The lowest door of a switchgear cabinet has a middle panel between two upright side pans, 658 mm tall and 39 mm deep, whose facing flanges are 530 mm apart; the panel's face lies 6 mm behind theirs, and all back edges are level so that the door seals on one plane. From the door's bottom edge, on its centreline, it needs a hole for a crank at 47 mm, with a guide tube of Ø56 mm bore and Ø65 mm outside standing behind it, and a clear view of 224 × 95 mm centred at 361.5 mm, with a pane of 242 × 113 mm behind. It carries its own weight and these fittings, works indoors with occasional dew, and 600 are made a year.

A flat sheet this size would drum and bow between the stiles. I fold 2 mm DC01 steel into a pan with flanges on all four sides, 39 - 6 = 33 mm deep, which brings the back edges level. The pan is 530 mm wide and 654 mm tall, so it stays 2 mm inside the stiles' ends and can't foul the door's outline. The flanges nearly close at the corners, ready for welding.

Laser and press brake need no tooling of their own. The window is cut at 224 × 95 mm with 10 mm corners, and the pane overlaps it by 9 mm on every side. The crank hole is Ø62 mm: larger than the tube's bore, but small enough to leave the tube a seat 1.5 mm wide behind the sheet. Powder coating waits until the door is welded, so the weld seams are covered too.

The model, in OpenSCAD:

```openscad
// Lower door field. The origin is the middle of its front face, so the door's bottom edge lies at z = -329.
// LOWER, MESH_Z and VT_Z are heights above the floor; the door's bottom edge is 5 above it.

$fn = 96;

T = 2;  // sheet of walls and doors
LOWER = [5, 663];  // bottom and top
FIELD_X = 265;  // half the width of the sunk middle field
FIELD_Y = -36;
DOOR_BACK = -3;
FIELD_SHORT = 2;  // the field ends this far inside the stiles' ends
VT_PORT = 62;
MESH_Z = 366.5;
MESH_W = 224;
MESH_H = 95;
VT_Z = 52;
SIDES = [-1, 1];
eps = 0.01;


module oblong(w, h, radius) {
    offset(r = radius) square([w - 2 * radius, h - 2 * radius], center = true);
}

// A trough from y = 0 up to deep, with its two lower corners rounded.
module trough(w, deep, radius) {
    hull() {
        for (s = SIDES) translate([s * (w / 2 - radius), radius]) circle(radius);
        translate([-w / 2, radius]) square([w, deep - radius]);
    }
}

// The section of a sheet with two flanges; the inside radius is one thickness.
module folded(w, deep, t) {
    difference() {
        trough(w, deep, 2 * t);
        translate([0, t]) trough(w - 2 * t, deep - t + eps, t);
    }
}

// A sheet whose face lies on y = 0, with four flanges toward +y that close at the corners.
module pan(w, h, deep, t = T) {
    bend = 2 * t;
    linear_extrude(h - 2 * bend, center = true) folded(w, deep, t);
    rotate([0, 90, 0]) linear_extrude(w - 2 * bend, center = true) folded(h, deep, t);
    for (s = SIDES)
        translate([s * (w - t) / 2 - t / 2, bend + 1, t + 0.3 - h / 2])
            cube([t, deep - bend - 1, h - 2 * (t + 0.3)]);
}

// Cuts shapes that are drawn at their heights above the floor.
module door_openings(door) {
    translate([0, T + eps, -(door[0] + door[1]) / 2])
        rotate([90, 0, 0]) linear_extrude(T + 2 * eps) children();
}

module field_pan(door) {
    pan(2 * FIELD_X, door[1] - door[0] - 2 * FIELD_SHORT, DOOR_BACK - FIELD_Y);
}

difference() {
    field_pan(LOWER);
    door_openings(LOWER) {
        translate([0, MESH_Z]) oblong(MESH_W, MESH_H, 10);
        translate([0, VT_Z]) circle(d = VT_PORT);
    }
}
```
